- Joins a collector's rocking contact head to the upright stem on which it turns.
- Datum: axis of the 4 mm rocking pin; heights up.
- Head: a pocket 11.8 wide takes the yoke, with its roof at 5.5. Its end walls stand 6.7 to each side of the pin, from −5 upward, and must stop the rocking at 20° each way.
- Stem: steel, 6 across, with a 9 × 2 head between −13 and −11. It must be fixed for good.
- Arm: boss top at −16, under a 10 × 16 × 1 washer that the yoke centres. The boss has two opposed recesses, radius 5.1 and 2.8 deep, 160° and 100° wide. They must limit the turn to 20° each way and allow one way round only.
- Loads: 13 N down in running; by hand 100 N vertically, or 50 N sideways at 34 up.
- Insulating; indoor use; 20,000 a year.

Moulding the yoke over the stem fixes the two for good without a fastener, and PA6-GF30 keeps the pivot insulated from the head. A 15 mm collar, 6.2 mm high, buries the stem's head with about 2 mm of plastic above and below it.

Two ears, 3 mm thick and 11 mm over their outsides, rise into the pocket. Their rounded tops, 4.5 mm above the pin, clear its roof, and their flat sides meet the end walls at 20°. The pin turns in 4.15 mm holes.

Under the collar a 9.8 mm spigot centres the washer. Below that, two keys of radius 4.7 mm reach 2.5 mm into the boss. They are 120° and 60° wide, each 40° narrower than its recess, which gives 20° of turn either way. The wide key can't enter the 100° recess, so the yoke fits the arm only one way round. The keys don't set the head on the yoke: the ears and the pocket are the same both ways, so the head can still be pinned on back to front. Whoever fits it must see that its cable outlet lies on the side away from the arm.

The part in CadQuery (millimetres):

```python
"""Yoke."""

import math

import cadquery as cq

CORE_DRAFT = 0.6
PLAY = 0.15
CHAMFER = 0.4
PIN_UP = 16  # above the boss
ROCK_D = 4
STEM_D, STEM_TOP, STEM_L, STEM_HEAD, STEM_HEAD_H = 6, -11, 28.5, 9, 2
SHIM_ID = 10
SHIM_T = 1
COLLAR_D, COLLAR_H = 15, 6.2
EAR_R, EAR_T, YOKE_W = 4.5, 3, 11
KEY_R, KEY_H, KEY_ANGLES = 4.7, 2.5, (120, 60)  # unequal, so that the yoke seats in the arm one way round only
COLLAR_UNDER = SHIM_T - PIN_UP


def sectors(radius, height):
    """The two keys' opposed sectors along x, joined by a hub inside the stem."""
    plane = cq.Workplane("XY", origin=(0, 0, COLLAR_UNDER))
    keys = plane.circle(STEM_D / 3).extrude(-height)
    for angle, way in zip(KEY_ANGLES, (radius, -radius)):
        half = math.radians(angle / 2)
        x, y = way * math.cos(half), way * math.sin(half)
        keys = keys.union(
            plane.moveTo(0, 0).lineTo(x, -y).threePointArc((way, 0), (x, y)).close().extrude(-height)
        )
    return keys


def make_stem():
    head = (
        cq.Workplane("XY", origin=(0, 0, STEM_TOP))
        .circle(STEM_HEAD / 2)
        .extrude(-STEM_HEAD_H)  # keys it in the yoke
        .edges("%CIRCLE")
        .fillet(CHAMFER)
    )
    return head.union(cq.Workplane("XY", origin=(0, 0, STEM_TOP)).circle(STEM_D / 2).extrude(-STEM_L))


# two ears
ears = (
    cq.Workplane("XY", origin=(0, 0, COLLAR_UNDER))
    .rarray(1, YOKE_W - EAR_T, 1, 2)
    .rect(2 * EAR_R + 0.3, EAR_T + 0.3)
    .extrude(EAR_R - COLLAR_UNDER, taper=CORE_DRAFT)
    .faces(">Z")
    .edges("|Y")
    .fillet(EAR_R - 0.5)
)

collar = (
    cq.Workplane("XZ")
    .polyline([
        (0, 0.2 - PIN_UP),
        (SHIM_ID / 2 - 0.1, 0.2 - PIN_UP),  # centres the thrust washer
        (SHIM_ID / 2 - 0.1, COLLAR_UNDER),
        (COLLAR_D / 2, COLLAR_UNDER),
        (COLLAR_D / 2 - 0.2, COLLAR_UNDER + COLLAR_H),
        (0, COLLAR_UNDER + COLLAR_H),
    ])
    .close()
    .revolve(360, (0, 0, 0), (0, 1, 0))
    .faces(">Z")
    .edges()
    .fillet(3)
)

result = (
    collar.union(ears)
    .union(sectors(KEY_R, SHIM_T + KEY_H))  # two keys that end the stem's turn
    .cut(cq.Workplane("XZ").circle((ROCK_D + PLAY) / 2).extrude(YOKE_W, both=True))
    .cut(make_stem())
)
```
